A small terminal box rides on a machine's cross carriage, and this lid closes it.

- Box rim: 60 by 115, corner radius 5, flat.
- Two pilot holes of 2.3 for tapping screws, on the long middle line, 105 apart. A column stands in front of one long side of the box and keeps a screwdriver from the two corners there.
- The circuit board's top is 22 below the rim.
- Dust and stray sparks; no load; opened now and then to look at the board.
- 40 a year, with no mould.

Forty lids don't pay for a mould, so this is sintered from PA12 powder, which needs none.

It is a flat plate on the rim's outline, 60 by 115 mm. With 22 mm free above the board it needs no dome. At 3 mm it is stiff enough to be held by two screws only, both on the middle line, where a screwdriver passes the column. Their holes are 3.4 mm, an easy fit for a 2.9 mm screw.

A 1 mm chamfer runs round the top edge. There is no gasket: the lid keeps out sparks and coarse dust, but it doesn't seal.

The model, in OpenSCAD:

```openscad
// Junction lid.

$fn = 96;

BOX_SIZE = [60, 115];
BOX_WALL = 3;
BOX_SCREWS = 105;
CLEARANCE = 3.4;  // M3
CORNER = 5;
CHAMFER = 1;
eps = 0.01;

module corner_post() {
    cylinder(r = CORNER, h = BOX_WALL - CHAMFER);
    translate([0, 0, BOX_WALL - CHAMFER])
        cylinder(r1 = CORNER, r2 = CORNER - CHAMFER, h = CHAMFER);
}

module plate() {
    hull()
        for (x = [-1, 1], y = [-1, 1])
            translate([x * (BOX_SIZE[0] / 2 - CORNER), y * (BOX_SIZE[1] / 2 - CORNER), 0])
                corner_post();
}

difference() {
    plate();
    for (y = [-1, 1])
        translate([0, y * BOX_SCREWS / 2, -eps])
            cylinder(d = CLEARANCE, h = BOX_WALL + 2 * eps);
}
```
